This piece closes the front of a prosthetic hand's palm and carries a soft silicone pad moulded onto its outside. Coordinates: x out of the palm, y toward the thumb, z up the fingers, wrist face at z = 38. It lies on the frame's rim at x = 6.5. Four M2 screws come from behind at (y, z) = (-19, 93), (19, 93), (4.5, 60.3) and (-31.8, 73); the last two also clamp a circuit board whose front is at x = 4.0. The frame offers peg seats 3.2 mm wide at (-30.8, 60.4), (0, 99), (6.6, 47.6) and (-16.9, 41.2), the first round and the others slots.

A grip presses the pad inward. The load must reach a servo case, with its insulating film, at x = 1.8 through 2.8 mm board holes at (-8.1, 65.7), (-20.2, 61.8) and (-7.2, 57), not the board. Motors behind the cover lean on it with an estimated 50 N each. Knuckle blocks stand out to x = 7.3. The board's supply socket stands out to x = 6.0, from y = -26.4 to -18.8 and z = 46.9 to 58.9. At the wrist a stud's head, 15 mm wide and centred at (x, y) = (0, -7), stands out to x = 7.5 and up to z = 39.2. Fifty are needed a year.

The cover is a thin skin with many small features on both faces, which suits powder-printed PA12: no mould, and undercuts cost nothing.

The sheet is 1 mm thick, with a 0.4 mm lining behind the pad where the room over the board allows it. At the top it steps forward over the knuckle blocks, where 0.15 mm of play leaves it 0.85 mm thick.

Four 5.8 mm bosses hold M2 inserts and reach back to x = 4.0, so the lower two clamp the board. Four 3 mm pegs carry side load into the frame. The round seat locates the cover, and the slots let the print's length vary.

Three 2.2 mm posts pass through the board's holes with 0.3 mm play all round. They are drawn to end 0.1 mm short of the servo, so that they touch only when the palm is pressed. A powder print can vary by 0.2 mm or more, so at assembly a post that touches early is filed back until the cover lies on the rim. One that is 0.2 mm short still lands before the cover meets the supply socket, 0.5 mm behind it.

Silicone doesn't bond reliably to nylon. It is keyed through 28 conical holes, 3.4 mm wide inside (3.25 mm over the blocks) and 2.4 mm outside. The upper bosses have the least margin when the motors lean, and need a test.

The model, in FreeCAD:

```python
"""Palm cover."""

import FreeCAD as App
import Part
from FreeCAD import Vector

FAR = 60                                # reach of a cut that runs right out of a piece
LEAD_IN = 0.3
CASE_BACK = -3
BLOCK_HALF = 9.2
BLOCK_FRONT = 12.3
BLOCK_BOTTOM = -23.5
BLOCK_R = 4.3
PLAY = 0.2                              # round a sintered piece
FINGER_PITCH, KNUCKLE_X = 19, -5
FINGER_Y = [(k - 1.5) * FINGER_PITCH for k in range(4)]         # little, ring, middle, index
KNUCKLE_Z = [122, 129, 133, 127.5]
RIM_X = 6.5
WRIST_Z, NOTCH_Z = 38, 81
NOTCH_EDGE = [(10.2, 37), (11, 48), (10, 58), (6.8, 71), (5.4, NOTCH_Z)]      # y, z
PAD_STEP_Y = (-20.6, -1.6, 16)
PAD_ROWS = [(37, -24, 36.4), (44, -27.6, 36.4), (52, -31, 36.4), (60, -33.8, 36.4), (68, -35.9, 36.4), (75, -37, 36.4), (81, -37.5, 36.4), (86, -37.6, 36),
            (91, -37.7, 35.2), (95, -37.7, 34.5), (99, -37.7, 34.3), (103, -37.8, 34.7), (107, -37.9, 35.4), (112, -38, 35.6), (117, -38, 35.6), (122, -38, 35.6), (127, -38, 35.6)]   # z, both edges
COVER_DROP = 9.8                        # of the cover's steps below the knuckles
COVER_T, COVER_INSET, INDEX_RELIEF, KEY_CONE = 1, 1.4, (24.6, 101, 109), (3.4, 2.4)
BOARD_BOSSES = [(4.5, 60.3), (-31.8, 73)]                        # y, z
BOSSES = [(-FINGER_PITCH, 93), (FINGER_PITCH, 93), *BOARD_BOSSES]
KEY_HOLES = [(-22, 43.4), (-3, 45), (-24, 66), (-13, 68), (-2, 68), (-20, 82), (-6, 82), (-28, 90), (-8, 98), (8, 88), (26, 88), (-30, 95.5), (9, 102), (19, 102), (26, 98)]
TOP_KEYS, INDEX_KEYS = [(y, drop) for y in (-3.4, 2) for drop in (12.6, 20)], [(-2.8, 12.6)]     # from each knuckle
BOSS_D = 5.8
BOSS_CAP = 0.3
INSERT_L = 3
PEGS = [(-30.8, 60.4), (0, 99), (6.6, 47.6), (-16.9, 41.2)]      # y, z; they make the cover carry with the frame
PEG_D = 3
PEG_L = 3
BOARD_X = 3.2
BOARD_T = 0.8
BOSS_X = BOARD_X + BOARD_T
POSTS = [(-8.1, 65.7), (-20.2, 61.8), (-7.2, 57)]                # y, z; they pass through the board and set a grip's load on the servo's case
POST_D = 2.2
FILM_T = 0.1
LINING_T, LINING = 0.4, [(-15.6, 45), (2.6, 45), (2.6, 86), (-22, 86), (-22, 78.6), (-33, 78.6), (-33, 64.5), (-27.5, 64.5), (-27.5, 59.6), (-15.6, 59.6)]
BULGE, BULGE_Z = [(0, -26.4), (1.1, -23.5), (1.1, -13), (0, -5.5)], (46, 62)     # over the supply's socket the cover is thicker outward instead
SERVO_AXIS = (-4.3, -8.5)
SERVO_W = 12
SERVO_FACE = SERVO_AXIS[0] + SERVO_W / 2
POST_L = RIM_X - SERVO_FACE - 2 * FILM_T


def rod(d, start, way, length, end_d=None):
    """A cylinder, or a cone that ends at end_d, from start along way."""
    if end_d is None:
        return Part.makeCylinder(d / 2, length, Vector(*start), Vector(*way))
    return Part.makeCone(d / 2, end_d / 2, length, Vector(*start), Vector(*way))


def pin(d, y, z, length):
    """A rod back from the rim, with a lead-in at its end."""
    return [rod(d, (RIM_X, y, z), (-1, 0, 0), length - LEAD_IN),
            rod(d, (RIM_X - length + LEAD_IN, y, z), (-1, 0, 0), LEAD_IN, end_d=d - 2 * LEAD_IN)]


def outline(points):
    """A face through points."""
    return Part.Face(Part.makePolygon(points + points[:1]))


def forward(corners, x0, x1):
    """Extrudes a front view (y, z) from x0 to x1."""
    return outline([Vector(x0, y, z) for y, z in corners]).extrude(Vector(x1 - x0, 0, 0))


def block_room(y, z, grow=0.15):
    """Where a knuckle block stands ahead of the rim."""
    half, front = BLOCK_HALF + grow, BLOCK_FRONT + grow
    room = Part.makeBox(front - CASE_BACK, 2 * half, PLAY - BLOCK_BOTTOM,
                        Vector(KNUCKLE_X + CASE_BACK, y - half, z + BLOCK_BOTTOM - PLAY))
    corners = [e for e in room.Edges
               if e.CenterOfMass.x > KNUCKLE_X + front - 0.01 and e.BoundBox.ZLength > 1]
    return room.makeFillet(BLOCK_R + grow, corners)


def cover_steps(drop, steps):
    """Corners of a stepped edge, from the index finger to the little one."""
    edges = [29.5, *steps, -35]
    return [corner for k, z in enumerate(KNUCKLE_Z[::-1]) for corner in ((edges[k], z - drop), (edges[k + 1], z - drop))]


top = cover_steps(COVER_DROP, (PAD_STEP_Y[2] - COVER_INSET, COVER_INSET, COVER_INSET - FINGER_PITCH))
foot = cover_steps(COVER_INSET - BLOCK_BOTTOM, (FINGER_PITCH + COVER_INSET, -COVER_INSET, -FINGER_PITCH - COVER_INSET))
side = [(edge + COVER_INSET, max(z, WRIST_Z + COVER_INSET)) for z, edge, _ in PAD_ROWS[8::-1]]
inner = [(y - COVER_INSET, max(z, WRIST_Z + COVER_INSET) + COVER_INSET * (z == NOTCH_Z)) for y, z in NOTCH_EDGE]

cover = forward([*top, (top[-1][0], 96), *side, *inner, (top[0][0], inner[-1][1])], RIM_X, RIM_X + COVER_T)
cover = cover.fuse(forward([*top, *foot[::-1]], RIM_X, KNUCKLE_X + BLOCK_FRONT + COVER_T)).removeSplitter()
# the pad thins toward the thumb's side, so the cover ends short of it there
relief_y, relief_z0, relief_z1 = INDEX_RELIEF
relief_x = KNUCKLE_X + BLOCK_FRONT + 0.1
cover = cover.cut(Part.makeBox(FAR - relief_x, FAR - relief_y, relief_z1 - relief_z0,
                               Vector(relief_x, relief_y, relief_z0)))
for y, z in zip(FINGER_Y, KNUCKLE_Z):
    cover = cover.cut(block_room(y, z))

added = [forward(LINING, RIM_X - LINING_T, RIM_X)]
bulge = outline([Vector(RIM_X + COVER_T + rise, y, BULGE_Z[0]) for rise, y in BULGE])
added.append(bulge.extrude(Vector(0, 0, BULGE_Z[1] - BULGE_Z[0])))
for y, z in POSTS:
    added += pin(POST_D, y, z, POST_L)
for y, z in BOSSES:
    added.append(rod(BOSS_D, (BOSS_X, y, z), (1, 0, 0), RIM_X + COVER_T - BOSS_X))
    added.append(rod(BOSS_D - 1, (RIM_X + COVER_T, y, z), (1, 0, 0), BOSS_CAP, end_d=BOSS_D - 2))
for y, z in PEGS:
    added += pin(PEG_D, y, z, PEG_L)
cover = cover.multiFuse(added).removeSplitter()

# the seats of the cover's inserts
holes = [rod(3, (BOSS_X, y, z), (1, 0, 0), INSERT_L) for y, z in BOSSES]
# the silicone keys into these
for y, z in KEY_HOLES:
    holes.append(rod(KEY_CONE[0], (RIM_X, y, z), (1, 0, 0), COVER_T, end_d=KEY_CONE[1]))
    holes.append(rod(KEY_CONE[0], (RIM_X, y, z), (-1, 0, 0), LINING_T))
for k, (y, z) in enumerate(zip(FINGER_Y, KNUCKLE_Z)):
    for off, drop in TOP_KEYS if k < 3 else INDEX_KEYS:
        holes.append(rod(KEY_CONE[0], (KNUCKLE_X + BLOCK_FRONT, y + off, z - drop), (1, 0, 0), COVER_T, end_d=KEY_CONE[1]))
for hole in holes:
    cover = cover.cut(hole)

result = cover.removeSplitter()
Part.show(result)
```
